- A server's side wall has a field of vents that lets in room air for a fan further back. This part shields the front half of the field from the air stream inside and leads the fresh air rearward.
- Datum: middle of the vent field, on the wall's inner face.
- Vent field: 61 mm forward and rearward, 28.4 mm up and down. The wall is flat, 1 mm steel, and solid ahead of the field.
- Fan inlet: 28.5 mm behind the datum.
- GPU cards are lifted past, so nothing may stand more than 5 mm off the wall, or 4 mm from 17 mm ahead of the datum onward.
- Load: air pressure only, up to 1,100 Pa.
- One on each side wall, 4,000 a year.

With only 5 mm of depth to use, the part can be little more than a plate that leans off the wall. I cut it by laser from 1 mm galvanised steel and bend it once, by 3.6 degrees.

- **Flange:** 13 mm long, on the solid wall ahead of the vents, whose front edge it overlaps by 2 mm, with three rivets 25 mm apart.
- **Blade:** it runs 55 mm rearward and ends 4 mm ahead of the datum. Its outer face is then 3.5 mm off the wall, and its inner face 4.5 mm.
- **Height:** 60 mm covers the 56.8 mm field with 1.6 mm to spare at top and bottom.

The outlet is only 3.5 x 60 = 210 mm², so much of the fresh air must enter through the uncovered vents behind it. Top and bottom are alike, so the piece turns over for the other wall.

CAD program (CadQuery, mm):

```python
"""Baffle. Leads air from the side vents to the fan further back.

Drawn in place on the wall at +x, with the front at +y and up at +z.
The brief's datum lies at (221, 13, 34).
"""

import math

import cadquery as cq

T = 1  # sheet, and its inside bend radius
SIDE = 222
INSIDE = SIDE - T
RIVET_HOLE = 3.1
BAFFLE_Y, BAFFLE_Z = 79, 34

LEAN = math.atan2(3.5, 55)  # of the long flap, from the side


def bend(radius, angle):
    """A point on the bend, at an angle from the side's normal."""
    x = INSIDE - 2 * T
    y = BAFFLE_Y - 7 + 2 * T * math.tan(LEAN / 2)
    return x + radius * math.cos(angle), y - radius * math.sin(angle)


rivet_holes = (
    cq.Workplane("YZ")
    .pushPoints([(BAFFLE_Y, BAFFLE_Z + z) for z in (-25, 0, 25)])
    .circle(RIVET_HOLE / 2)
    .extrude(SIDE)
)

baffle = (
    cq.Workplane("XY", origin=(0, 0, BAFFLE_Z - 30))
    .moveTo(INSIDE - 3.5, BAFFLE_Y - 62)
    .lineTo(*bend(2 * T, LEAN))
    .threePointArc(bend(2 * T, LEAN / 2), bend(2 * T, 0))
    .lineTo(INSIDE, BAFFLE_Y + 6)
    .lineTo(INSIDE - T, BAFFLE_Y + 6)
    .lineTo(*bend(T, 0))
    .threePointArc(bend(T, LEAN / 2), bend(T, LEAN))
    .lineTo(INSIDE - 3.5 - T * math.cos(LEAN), BAFFLE_Y - 62 + T * math.sin(LEAN))
    .close()
    .extrude(60)
    .cut(rivet_holes)
)

result = baffle
```
